Wanted: the foot of a walking frame's leg, the only thing between user and floor.

The leg ends in an aluminium tube, 28.6 mm outside with a 1.4 mm wall, cut square. A steel washer, 28.6 mm across and 1.5 mm thick with a 7.1 mm hole, lies under the tube's end. The leg leans 6° fore and aft and 2° sideways. The tube's lowest adjusting hole starts 72 mm above the floor and must stay open.

One leg takes up to 410 N. The tip must grip wet tiles and pavement, touch the floor over at least 35 mm, and stay on when the frame is lifted out of mud. Users replace worn ones by hand. Yearly number: 200,000.

Natural rubber grips well and can be stretched on without glue, so a worn tip pulls off by hand. It is compression-moulded.

The socket is 27.6 mm across, 1 mm under the tube, and 30.5 mm deep, washer included. The tip is 41 mm high and leaves the adjusting hole open. Its floor is 10.5 mm thick. The bare tube end would press on it with 410/120 = 3.4 MPa; through the washer this falls to 0.7 MPa, so the tube does not cut its way out.

The tip widens from 37 mm at the top to 42 mm at the foot, with a flat tread of 40 mm. A recess in the middle and two ring grooves break up the tread. It is square to the leg and simple to mould, but on a leaning leg it stands on one edge until the rubber gives. Contact width and grip on wet tiles have to be tested.

The part in CadQuery (millimetres):

```python
"""Tip. The washer is pushed down to the socket's floor after moulding"""

import cadquery as cq

EXTENSION_D = 28.6
TIP_D, TIP_TOP_D, TIP_H, TIP_FLOOR, TIP_STRETCH = 42, 37, 41, 12, 1
TIP_WASHER = (28.6, 7.1, 1.5)  # fender washer 1/4 x 1-1/8 in, as wide as the extension

floor = TIP_FLOOR - TIP_WASHER[2]
foot, top, socket = TIP_D / 2, TIP_TOP_D / 2, (EXTENSION_D - TIP_STRETCH) / 2
tip = (
    cq.Workplane("XZ")
    .moveTo(foot - 0.5, 3)
    .lineTo(foot, 2)
    .lineTo(foot, 1)
    .lineTo(foot - 1, 0)
    # tread rings
    .lineTo(15 + 1.2, 0)
    .threePointArc((15, 1.2), (15 - 1.2, 0))
    .lineTo(10 + 1.2, 0)
    .threePointArc((10, 1.2), (10 - 1.2, 0))
    .lineTo(6, 0)
    .lineTo(4, 2)
    .lineTo(0, 2)
    .lineTo(0, floor)
    .lineTo(socket, floor)
    .lineTo(socket, TIP_H - 1)
    .lineTo(socket + 1, TIP_H)
    .lineTo(top - 1, TIP_H)
    .lineTo(top, TIP_H - 1)
    .lineTo(top, TIP_H - 2)
    .lineTo(top - 0.3, TIP_H - 3)
    .threePointArc((foot - 0.4, 0.45 * TIP_H), (foot - 0.5, 3))
    .close()
    .revolve(360, (0, 0, 0), (0, 1, 0))
)

result = tip
```
